In a thumb-driven vacuum pump this seal has two duties. On the return stroke it must hold outside air, up to 1 bar, away from the closed end of the cylinder. On the push it must let the trapped air escape past itself toward the open end. It sits on a piston in a groove 18 mm across and 6.5 mm wide, between a 27.6 mm head on the closed side and a 22 mm keeper on the open side, over which it has to be fitted. The bore is honed steel, 28 mm, greased with silicone, and the stroke is 31 mm. Drag should stay near 2 N, since it upsets the pump's vacuum reading. 20,000 a year.

A seal that holds one way and yields the other is a cup with its lips toward the open end. Outside air spreads the lips on the return, and air pushed from behind folds the outer one inward.

Nitrile suits the grease and stretches over the 22 mm keeper. The seal is 6 mm high, so it sits loosely in its 6.5 mm groove. The solid heel is 2.2 mm thick and 27 mm across, clear of the bore by 0.5 mm a side.

Only the last 1.2 mm of the outer lip flares out, to 28.5 mm. That presses it 0.25 mm a side into the bore, and such a short contact on a lip about 1 mm thick should keep drag low. The 2 N is to be tested. The inner lip grips the piston by 0.35 mm a side.

It is compression moulded. A 0.3 mm bevel at the lip's tip puts the flash line away from the sealing edge.

The part in CadQuery (millimetres):

```python
"""U-cup. As moulded: both lips stand into what they seal on. A bevel keeps the flash off the sealing edge, and leads the lip out of the tube."""

import cadquery as cq

BORE = 28
GROOVE_D = 18
CUP_H, CUP_HEEL, CUP_LIP, CUP_FLARE, CUP_BEVEL = 6, 2.2, 0.9, 1.2, 0.3
CUP_GRIP, CUP_SQUEEZE = 0.35, 0.25  # on the piston and in the bore, 11% together; greased, it drags with about 2 N

inner, heel, outer = GROOVE_D / 2 - CUP_GRIP, BORE / 2 - 0.5, BORE / 2 + CUP_SQUEEZE
cup = (
    cq.Workplane("XZ")
    .polyline([
        (GROOVE_D / 2, 0), (heel, 0), (heel + 0.1, CUP_H - CUP_FLARE), (outer, CUP_H - CUP_BEVEL), (outer - CUP_BEVEL, CUP_H),
        (heel + 0.3 - CUP_LIP, CUP_H), (heel - CUP_LIP, CUP_HEEL), (inner + 2 * CUP_LIP, CUP_HEEL), (inner + CUP_LIP, CUP_H), (inner, CUP_H),
    ])
    .close()
    .revolve(360, (0, 0, 0), (0, 1, 0))
    .edges("%CIRCLE")
    .filter(lambda e: abs(e.Center().z - CUP_HEEL) < 0.01)
    .fillet(0.6)
)

result = cup
```
